Each bicycle cradle has two sliding arms, 80,000 a year in all, and this is the main member of one, with x measured outward from the hub's centre: the hub squeezes it over x = ±22 mm in two grooves of 3.6 mm radius, 29 mm apart. A hook bracket shaped for two 7 mm rods sits at x = 160 mm and a 22 mm high zigzag brace is welded in from 28.5 to 150 mm; the arm slides out by 47.5 mm and must then stop against a tab, 21.4 mm wide, between the rods, whose far face is at x = −28.5 mm. The hook brings 123 N down, 57 mm in front of the arm's plane, and the other arm's rods run parallel, 8.5 mm away between centres.

Both rods can be one piece: 7 mm steel wire with a 180 degree bend of 14.5 mm radius at the outer end, made on a wire bender, with S355 strength. The closed end needs no weld and leaves no sharp ends.

Fully out, the hook acts 185.5 mm beyond the hub. Over 29 mm of depth that is 784 N along each rail, or 20 MPa. Where the brace stops 54 mm short of the hub, local bending adds 49 MPa, and the forward load twists each rail to 52 MPa.

The tails run to x = −77.5 mm and end in heads 9 mm across and 1.5 mm thick. After 47.5 mm of travel the heads meet the tab, overlapping it by 0.7 mm on each side. Larger heads would rub the other arm, which passes 0.5 mm away. Chrome goes on after welding.

The part in CadQuery (millimetres):

```python
"""Arm loop."""

import cadquery as cq

TILT_T = 2.5
TILT_W = 47
RAIL_D, RAIL_PITCH, LOOP_X = 7, 29, 168
STOP_D, STOP_H = 9, 1.5  # a head on each tail meets the far tab, so that the arm can't be pulled out
ARM_TRAVEL = 47.5  # opens the span to 415, with the whole holder still on both arms
TAB_X = TILT_W / 2 + 2 * TILT_T
TAIL_X = -(TAB_X + ARM_TRAVEL + STOP_H)

LOOP_START = (TAIL_X, -RAIL_PITCH / 2)

loop_path = (
    cq.Workplane("XY")
    .moveTo(*LOOP_START)
    .lineTo(LOOP_X, -RAIL_PITCH / 2)
    .threePointArc((LOOP_X + RAIL_PITCH / 2, 0), (LOOP_X, RAIL_PITCH / 2))
    .lineTo(TAIL_X, RAIL_PITCH / 2)
)

loop = cq.Workplane("YZ", origin=(*LOOP_START, 0)).circle(RAIL_D / 2).sweep(loop_path)

stops = (
    cq.Workplane("YZ", origin=(TAIL_X, 0, 0))
    .rarray(RAIL_PITCH, 1, 2, 1)
    .circle(STOP_D / 2)
    .extrude(STOP_H)
)

result = loop.union(stops)
```
